- Joins a tie rod to a fork. The rod only rocks, with 51 kN held and 116 kN at peak.
- Two go into each robot: 300 a year.
- Datum: the rod's middle plane; distances run along the pin.
- Fork: ears from 36 to 75 mm on both sides, bored 60. On the entry side, a recess 100 mm across goes down to −66 and has four M8 threads on a 79 circle.
- Bearings: two tapered rollers, bore 50, whose inner rings end at −24 and +24. Their preload must be adjustable.
- Seals for a 60 mm shaft run just outside the bearings.
- On the far side, a loose sleeve, 60 outside and 50 inside, fills the ear from +24 to +77. A 10 mm thick M45 × 1.5 lock nut follows.
- Dust and spray outside, grease inside.

One pin has to locate in the fork, carry two bearings and let a nut set their preload. It therefore steps down from the entry side: 60 mm through the first ear and under the seal, 50 mm through both bearings and the sleeve, then M45 × 1.5. The step at −24 is the bearings' shoulder, and the nut presses the stack against it through the sleeve.

At the peak each bearing passes on 58 kN, about 41 mm from the middle of the ear. That is 2.4 kN·m in a 50 mm section, or 196 MPa, which 42CrMo4 carries with a wide margin.

A flange 98 mm across and 14 thick, with four M8 screws sunk 8 mm, keeps the pin from turning. Seal track, bearing seat and thread are turned in one chucking so that they run true, and the fits are ground.

The part in OpenSCAD (millimetres):

```openscad
// Rod pin, along z from the entry side. z = 0 is the flange's seat, at -66 from the rod's middle plane.

$fn = 180;
eps = 0.01;

FIT = 0.04;

ROD_BEARING = [50, 80, 20];
ROD_SEAL = [60, 80, 7];
PIN_SEAT = 66;
PIN_FLANGE = 98;
PIN_SCREWS = 79;  // pitch circle of the four M8 screws

ROD_RACE = 4 + ROD_BEARING[2];  // the outer faces of the tie rod's bearings, from the middle plane

start = -14;
edge = 1;  // chamfers

screw_clearance = 9;
screw_sink = [15, 8];  // counterbore: diameter, depth

// A round step from z = from up to z = to, with chamfered edges where asked.
module step(d, from, to, lower = 0, upper = edge) {
    rotate_extrude()
        polygon([
            [0, from], [d / 2 - lower, from], [d / 2, from + lower],
            [d / 2, to - upper], [d / 2 - upper, to], [0, to]
        ]);
}

// A half section (radius, height) revolved about z.
module rod_pin() {
    seal_r = (ROD_SEAL[0] - FIT) / 2;
    seal_end = PIN_SEAT - ROD_RACE;
    bearing_r = ROD_BEARING[0] / 2;
    bearing_end = PIN_SEAT + 70;
    thread_r = 45 / 2;
    thread_end = PIN_SEAT + 90;

    rotate_extrude()
        polygon([
            [0, start],
            [PIN_FLANGE / 2 - edge, start],
            [PIN_FLANGE / 2, start + edge],
            [PIN_FLANGE / 2, -edge],
            [PIN_FLANGE / 2 - edge, 0],
            [seal_r, 0],
            [seal_r, seal_end - edge],
            [seal_r - edge, seal_end],
            [bearing_r, seal_end],
            [bearing_r, bearing_end - edge],
            [bearing_r - edge, bearing_end],
            [thread_r, bearing_end],
            [thread_r, thread_end - edge],  // ends in M45 x 1.5
            [thread_r - edge, thread_end],
            [0, thread_end]
        ]);
}

module rod_pin_cuts() {
    for (a = [45 : 90 : 315])
        rotate([0, 0, a])
            translate([PIN_SCREWS / 2, 0, start - eps]) {
                cylinder(d = screw_clearance, h = -start + 1);
                cylinder(d = screw_sink[0], h = screw_sink[1] + eps);
            }
}

difference() {
    rod_pin();
    rod_pin_cuts();
}
```
